- A bevel wheel that drives the hollow input shaft of a robot's reducer.
- Datum: the shaft's free end.
- Shaft: 64 mm outside, 56 inside, with a 4 mm key, 1.5 mm proud, from 5 to 15 mm behind the end.
- Mate: a straight bevel pinion with 23 teeth, module 2, 7 mm face and stub teeth. Its axis crosses the shaft's at a right angle, 27 mm in front of the end.
- Ratio wanted: 40 to 23.
- A fixed 54 mm tube runs through the middle.
- Room: an 86 mm bore round the teeth; the reducer begins 17 mm behind the end.
- The tooth contact must be adjustable at assembly.
- Torque 6.4 N m at peak, reversing; 3,400 rpm; grease.
- 300 a year.

With 40 teeth of module 2 the wheel is 81.6 mm across its tips, which leaves about 2 mm in the 86 mm bore. The middle has to stay open, so I turn it from 16MnCr5 tube, mill the bevel teeth and case-harden them, and grind the bore.

The bore has two steps. 64 mm seats on the shaft, with a keyway for the torque. 56 mm clears the fixed tube by 1 mm. The shoulder between them rests on the shaft's end through a shim of 0.3 mm, and changing the shim moves the tooth contact. The teeth's thrust pushes the wheel onto that shoulder.

Without a relief at the shoulder, the grinding wheel would leave a radius there that holds the shim off its face, and a slotting tool for the keyway would have no way out. So the bore has a groove 3 mm wide and 68 mm across, starting 1 mm short of the shoulder. That last millimetre is turned to 64.5 mm and not ground, with a corner radius of 0.2 mm at most, which the shim clears. It centres the shim, which is 64 mm across; in a groove right up to the shoulder the shim could slip 2 mm sideways, and the fixed tube is only 1 mm away. The keyway is 1.8 mm deep and runs out into the groove, which is 2 mm deep and leaves 4.7 mm of hub wall outside it.

Two radial M4 set screws then only have to keep it from creeping off. They sit in a hub wall 6.7 mm thick. The hub ends 15 mm behind the shaft's end, 2 mm short of the reducer.

The part in CadQuery (millimetres):

```python
"""Roll wheel. The origin is where the two gears' axes cross; the shaft's end lies at z = -27, and the shaft runs on toward -z."""

import math
import cadquery as cq


# A straight bevel gear with stub teeth, for a mate at a right angle.
MODULE, TEETH, MATE, FACE = 2, 40, 23, 7
ADDENDUM, DEDENDUM, BACKLASH = 0.8, 1.0, 0.12                       # stub teeth, in modules; backlash in mm
SLEEVE_KEY, SHIM = (4, 1.8), 0.3                                    # width and depth of the keyway for the hollow input shaft; the shim that sets the bevel mesh
ROLL_APEX = 93
ROLL_UNIT = dict(sleeve=64, start=120)

ANGLE = math.atan2(TEETH, MATE)
CONE = MODULE * math.hypot(TEETH, MATE) / 2


def turned(*profile):
    """Revolves a profile of (radius, height) about z."""
    return cq.Workplane("XZ").polyline(profile).close().revolve(360, (0, 0, 0), (0, 1, 0))


def bevel_point(inward, rise):
    """(radius, height) of a point inward of the heel and rise modules above the pitch cone; the apex is the origin."""
    along, up = CONE - inward, rise * MODULE * (CONE - inward) / CONE
    return (along * math.sin(ANGLE) + up * math.cos(ANGLE), -along * math.cos(ANGLE) + up * math.sin(ANGLE))


def gap_section(far):
    """The gap between two involute teeth of 20 degrees, across the pitch cone at a distance from the apex."""
    pitch = MODULE * TEETH / math.cos(ANGLE) / 2
    base, root, tip = pitch * math.cos(math.radians(20)), pitch - DEDENDUM * MODULE, pitch + (ADDENDUM + 0.3) * MODULE
    scale = far / CONE

    def flank(radius, side):
        involute = [math.tan(a) - a for a in (math.acos(base / radius), math.radians(20))]
        angle = side * ((math.pi * MODULE / 2 + BACKLASH) / (2 * pitch) + involute[0] - involute[1])
        return ((radius * math.cos(angle) - pitch) * scale, radius * math.sin(angle) * scale)

    middle = (root + tip) / 2
    along = cq.Vector(math.sin(ANGLE), 0, -math.cos(ANGLE))
    up = cq.Vector(math.cos(ANGLE), 0, math.sin(ANGLE))
    return (
        cq.Workplane(cq.Plane(along * far, up, along))
        .moveTo(*flank(root, 1))
        .threePointArc(flank(middle, 1), flank(tip, 1))
        .lineTo((tip + MODULE / 2 - pitch) * scale, 0)
        .lineTo(*flank(tip, -1))
        .threePointArc(flank(middle, -1), flank(root, -1))
        .close()
        .val()
    )


def bevel_gap():
    """One gap of a bevel gear, on the x side, running out past toe and heel."""
    return cq.Solid.makeLoft([gap_section(CONE - FACE - 7), gap_section(CONE + 7)], True)


WHEEL_BACK, WHEEL_SCREW, WHEEL_FLOOR = -42, -35, ROLL_APEX - ROLL_UNIT["start"] + SHIM
RELIEF, SHIM_SEAT = (68, WHEEL_FLOOR - 4), (64.5, WHEEL_FLOOR - 1)  # diameter and start: the run-out for grinding wheel and slotting tool; the turned step that centres the shim
LEAD = 0.4

# The blank, over toe and heel
toe, heel, heel_foot = bevel_point(FACE, ADDENDUM), bevel_point(0, ADDENDUM), bevel_point(0, -1.3)
top = toe[1]
blank = turned((0, top), toe, heel, heel_foot, (heel_foot[0], WHEEL_BACK), (0, WHEEL_BACK))

# The stepped bore, with a lead-in at both ends
sleeve = ROLL_UNIT["sleeve"] / 2
bore = turned(
    (0, WHEEL_BACK),
    (sleeve + LEAD, WHEEL_BACK),
    (sleeve, WHEEL_BACK + LEAD),
    (sleeve, RELIEF[1]),
    (RELIEF[0] / 2, RELIEF[1]),
    (RELIEF[0] / 2, SHIM_SEAT[1]),
    (SHIM_SEAT[0] / 2, SHIM_SEAT[1]),
    (SHIM_SEAT[0] / 2, WHEEL_FLOOR),
    (28, WHEEL_FLOOR),
    (28, top - LEAD),
    (28 + LEAD, top),
    (0, top),
)

wide, high = SLEEVE_KEY
keyway = (
    cq.Workplane("XY", origin=(sleeve - 1, 0, WHEEL_BACK))
    .box(high + 1, wide, RELIEF[1] + 1 - WHEEL_BACK, centered=(False, True, False))  # runs out into the groove
)

# The set screws' holes
screws = cq.Workplane("XZ", origin=(0, 0, WHEEL_SCREW)).circle(4 / 2).extrude(50, both=True)

gap = bevel_gap()
gaps = cq.Workplane("XY").polarArray(0, 0, 360, TEETH).eachpoint(lambda loc: gap.moved(loc))

result = blank.cut(bore).cut(keyway).cut(screws).cut(gaps)
```
